A thumb lever is wanted to lock the folding arm of a spraying drone; 1,200 a year. It swivels on an upright 6 mm shoulder screw on the arm's fixed half, whose head, 10 mm across, sits 8.5 mm above the flat seat. In line with the arm when shut, it must pull in and hold a round catch on the folding half, 9 mm across and 6 high, 24 mm from the swivel, and free it when turned 90 degrees. The catch is held by an M4 screw, whose button head stands 2.2 mm above it, 8.2 mm in all. The screw is 0.6 mm off the catch's centre, so that the catch can be turned until the lever shuts with 30 N. A drooping arm pulls the catch away along the arm with 92 N, or 280 N in a hard landing, and vibration mustn't open the lever. A bought M4 by 9 mm ball plunger in the lever clicks into a dimple 41 mm from the swivel. It is worked with gloves, among spray residue.

The lever has to tighten the joint as well as lock it, so a cam slot runs under it. As it swings in line, the slot's outer flank draws the catch in and goes 3 degrees past dead centre. The arm's pull then turns the lever further shut, against the slot's closed end. The back of the slot leaves 0.7 mm of room for the catch.

It is milled from 6061-T6 in two set-ups: outline, slot and holes from below, then the top. The slot's 3.2 mm corner suits a 6 mm cutter.

The slot is 8.5 mm deep in a lever 12 high and 18 wide. The metal beside and above it is about 100 mm², so 280 N pulls with 3 MPa, or about 15 with the bending from its offset; the thumb and the plunger set the size. The nose reaches 48 mm, past the plunger. Under the screw's head the hub is 8.2 mm thick, which leaves 0.3 mm of play in height.

The part in build123d (millimetres):

```python
"""Latch. Swung in line with the arm, the slot's outer flank draws the catch in, passes dead centre, and holds the joint faces shut."""

import math
from build123d import *

PIVOT_D = 6
LATCH_PIN_L = 10
LATCH_SINK = 1.5
LATCH_HEAD_SEAT = 11
LEVER_W, LEVER_H, LEVER_NOSE, LEVER_CORNER, LEVER_PLAY = 18, 12, 48, 3, 0.2
CATCH_R = 24
CATCH_D = 9
CAM_DEPTH, CAM_ROOM, CAM_CORNER, CAM_MOUTH, OVER_CENTRE = 8.5, 0.7, 3.2, 2, 3  # the slot under the lever, and its degrees past dead centre
DETENT_R = 41
DETENT_D = 4
UP = (Align.CENTER, Align.CENTER, Align.MIN)


def outline(*points):
    """A flat figure through the points, whichever way round they run."""
    area = sum(a[0] * b[1] - b[0] * a[1] for a, b in zip(points, points[1:] + points[:1]))
    with BuildSketch() as figure:
        Polygon(*(points if area > 0 else points[::-1]), align=None)
    return figure.sketch


def corners(sketch, test):
    return [v for v in sketch.vertices() if test(v.X, v.Y)]


LEVER_HUB = LATCH_PIN_L - LATCH_SINK - LEVER_PLAY - 0.1  # under the shoulder screw's head

side, r, over = LEVER_W / 2, CATCH_D / 2, math.radians(OVER_CENTRE)
flank = lambda y: (CATCH_R + (r + y * math.sin(over)) / math.cos(over), y)
back = CATCH_R - r - CAM_ROOM
with BuildPart() as latch:
    with BuildSketch() as plan:
        Circle(side)
        Rectangle(LEVER_NOSE, LEVER_W, align=(Align.MIN, Align.CENTER))
        fillet(plan.vertices().group_by(Axis.X)[-1], LEVER_CORNER)
    extrude(amount=LEVER_H)
    with BuildSketch() as slot:
        add(outline(flank(r), (back, r), (back, -r / 2), (math.sqrt(back**2 - side**2), -side), (back, -LEVER_W), (LEVER_NOSE, -LEVER_W), (LEVER_NOSE, -side), flank(-side)))
        fillet(slot.vertices().group_by(Axis.Y)[-1], CAM_CORNER)
        fillet(corners(slot, lambda x, y: CATCH_R < x < LEVER_NOSE and y == -side), CAM_MOUTH)
    extrude(amount=CAM_DEPTH, mode=Mode.SUBTRACT)
    Hole(PIVOT_D / 2 + 0.015)
    with Locations((0, 0, LEVER_HUB)):
        Cylinder(LATCH_HEAD_SEAT / 2, LEVER_H, align=UP, mode=Mode.SUBTRACT)
    with Locations((DETENT_R, 0)):
        Hole(DETENT_D / 2)

result = latch.part
```
